Need: a link between a soldering iron's holder and the swivel post below it that aims the solder needle. It must let the post be set higher or lower and turned.

The holder has a vertical 4.1 mm hole through a foot 8 mm thick; the foot's mid-height is the datum. The post is 8 mm in diameter and lies across, with a 4.1 mm cross hole on the same axis, 23.7 mm below the datum. Each has an M3 set screw. A link screwed to the post's end runs partly under the foot too, and reaches up to 5.5 mm from the post's centre. The post should go at least 5 mm lower and 10 mm higher from there.

The wire can push back along the needle with 10 N, on a line 37 mm from the foot's underside. The tip at 400 °C is close, and flux spatters. 200 pieces a year.

A plain round rod gives both adjustments, sliding and turning, with no machining. The two holes call for 4 mm drawn rod, which is only cut to length and tumbled to take off the burrs.

Length: 5 mm goes below the post's centre, enough to pass its 4 mm radius. Another 27.7 mm reaches the top of the foot. At 40 mm overall, 7.3 mm stands above the foot, so the post can go down that far with the whole foot still gripping. Upward it has about 14 mm before the link on its end meets the foot.

The push gives 10 N x 37 mm = 0.37 N m at the foot. On a 4 mm rod, with a section modulus of 6.3 mm³, that is 59 MPa, which stainless steel bears easily. It also stands up to flux and heat without a coating.

The model, in build123d:

```python
"""Needle rod, upright, with its lower end at z = 0; the datum, the foot's mid-height, lies at z = 28.7."""

from build123d import *

ROD_D = 4
SUB = Mode.SUBTRACT


def holes(places, d, depth, start=0, mode=SUB):
    """Holes along each place's -z, from `start` to `depth` below it."""
    with Locations(*[p * Pos(0, 0, -(start + depth) / 2) for p in places]):
        Cylinder(d / 2, depth - start, mode=mode)


NEEDLE_ROD_L = 40
d = ROD_D
wall = 0
length = NEEDLE_ROD_L

with BuildPart() as part:
    Cylinder(d / 2, length, align=(Align.CENTER, Align.CENTER, Align.MIN))
    if wall:
        holes([Pos(0, 0, length)], d - 2 * wall, length)

result = part.part
```
